A flour shaker shaped like a little man stands on this pair of shoes. Datum: the floor, under the figure's upright axis, with the toes toward +x.

- Legs: both end 26 mm above the floor. Their section is two 32 mm circles centred at y = ±11.5 mm, merged with 2 mm blends. The end faces rise 1 degree to front and rear from x = 0.
- A gate mark up to 0.3 mm proud may stand within 5 mm diameter at the middle of the left leg's end.
- A separate flat plate, 2.4 mm thick, closes the underside and must not touch the floor.
- The full figure weighs about 0.35 kg, with its centre of mass 123 mm up on the axis. It must stand on an 8 degree tilt in any direction.
- The jacket above begins at 46 mm.
- Dry kitchen use; 100,000 pairs a year.

An 8 degree tilt needs 123 x tan 8° = 17 mm of foot behind the axis. I give each shoe an egg-shaped footprint, 54.5 x 39.5 mm and splayed 16 degrees. The heels then reach 20.5 mm back, and the figure tips at 9.5 degrees.

The shoes meet on the centre line, so both are one polystyrene injection moulding, drawn upward and open below, with 1.8 mm walls. The rim on the floor comes out flat, without draft across it. Inside it, a pocket 2.6 mm deep leaves the 2.4 mm plate 0.2 mm clear of the floor.

Above, each shoe draws in to a ring round the ankle, 28 mm high. The legs stand in a well 2 mm deep with 0.1 mm all round for cement. The well's floor rises at the same 1 degree as the legs' ends, so they seat upright. A relief 6 mm across and 0.4 mm deep clears the gate mark.

The part in CadQuery (millimetres):

```python
"""Shoes. Both shoes in one, open below. Origin: on the floor, under the figure's axis."""

from math import copysign, cos, radians, sin, sqrt, tan
import cadquery as cq

HEM_Z = 48
SHOE_H = 28
WALL = 1.8
DRAFT = 1
ROOT_R = 0.6  # in inside corners
BOND = 0.1  # gap on each side that the cement fills
LEG_D = 32
LEG_Y = 11.5
LEG_BLEND_R = 2
ANKLE_DEPTH = 2  # the legs stand so deep in the shoes
SHOE_L = 54.5
SHOE_W = 39.5
SHOE_X = 6.5
SHOE_Y = 16.5
SHOE_SPLAY = 16
SHOE_FULLNESS = 2.4  # 2 would be an ellipse
SHOE_SWELL = 0.12  # wider at the toe than at the heel
ANKLE_D = 33.8
SHOE_ROWS = [(0, 0), (6, 0.01), (12, 0.04), (18, 0.14), (23, 0.35), (26, 0.63), (SHOE_H, 1)]  # height, share of the way drawn in
SHOE_BLEND_R = 1
GATE_RELIEF_D = 6  # room for the gate mark under the left leg
GATE_RELIEF_H = 0.4
SOLE_T = 2.4
SOLE_SUNK = 0.2  # so that the figure stands on the shoes' rim
SOLE_RIM = 1  # wall that is left round the sole


def lean(length, angle=DRAFT):
    """How far a face at this angle runs out over this length."""
    return length * tan(radians(angle))


def polar(radius, angle):
    return radius * cos(radians(angle)), radius * sin(radians(angle))


def legs_section(inset=0):
    """Level section through both legs."""
    r = LEG_D / 2 + LEG_BLEND_R
    x = sqrt(r**2 - LEG_Y**2)  # where the two circles meet
    return (
        cq.Workplane("XY")
        .moveTo(x, 0)
        .threePointArc((0, LEG_Y + r), (-x, 0))
        .threePointArc((0, -LEG_Y - r), (x, 0))
        .close()
        .offset2D(-LEG_BLEND_R - inset)
    )


def shoe_section(inset=0, z=0, share=0):
    """The left shoe's footprint, or its section at height z, drawn in by that share toward the ankle."""
    points, less = [], inset + lean(z)
    place = cq.Location((SHOE_X, SHOE_Y, 0), (0, 0, 1), SHOE_SPLAY)
    for angle in range(195, 555, 30):
        c, s = polar(1, angle)
        full_c, full_s = (copysign(abs(v) ** (2 / SHOE_FULLNESS), v) for v in (c, s))
        egg = cq.Vector((SHOE_L / 2 - less) * full_c, (SHOE_W / 2 * (1 + SHOE_SWELL * c) - less) * full_s, 0)
        foot = cq.Vector((place * cq.Location(egg)).toTuple()[0])
        ankle = cq.Vector(0, LEG_Y, 0) + cq.Vector(*polar(ANKLE_D / 2 - inset, angle + SHOE_SPLAY), 0)
        points.append(foot + (ankle - foot) * share)
    edge = cq.Edge.makeSpline(points, periodic=True, parameters=list(range(len(points) + 1)))
    return cq.Wire.assembleEdges([edge])


def shoe(inset=0):
    """The left shoe as a solid, smaller by inset."""
    sections = [
        shoe_section(inset, z, share).moved(cq.Location((0, 0, z - inset * (z / SHOE_H) ** 2)))
        for z, share in SHOE_ROWS
    ]
    return cq.Workplane(obj=cq.Solid.makeLoft(sections))


well_z = SHOE_H - ANKLE_DEPTH

room = (
    shoe(WALL)
    .cut(cq.Workplane("XY").workplane(offset=well_z - WALL).rect(4 * SHOE_L, 4 * SHOE_L).extrude(SHOE_H))
    .faces(">Z")
    .edges()
    .fillet(ROOT_R)
)
sole = cq.Workplane("XY").add(shoe_section(SOLE_RIM)).toPending().extrude(SOLE_SUNK + SOLE_T)

shoes = (
    shoe()
    .cut(room)
    .cut(sole)
    .cut(cq.Workplane("XZ").rect(4 * SHOE_L, 4 * SHOE_L).extrude(2 * SHOE_L))
    .mirror("XZ", union=True)
)
creases = shoes.edges().filter(lambda e: e.BoundingBox().zlen > well_z)
shoes = creases.fillet(SHOE_BLEND_R)

# The well's floor follows the draft under the legs, so that they seat upright
well = (
    cq.Workplane("XZ")
    .polyline([(0, well_z), (LEG_D, well_z + lean(LEG_D)), (LEG_D, HEM_Z), (-LEG_D, HEM_Z), (-LEG_D, well_z + lean(LEG_D))])
    .close()
    .extrude(LEG_D, both=True)
    .intersect(legs_section(-BOND).extrude(HEM_Z))
)
gate_relief = (
    cq.Workplane("XY", origin=(0, LEG_Y, well_z - GATE_RELIEF_H))
    .circle(GATE_RELIEF_D / 2)
    .extrude(GATE_RELIEF_H + ANKLE_DEPTH)
)

result = shoes.cut(well).cut(gate_relief)
```
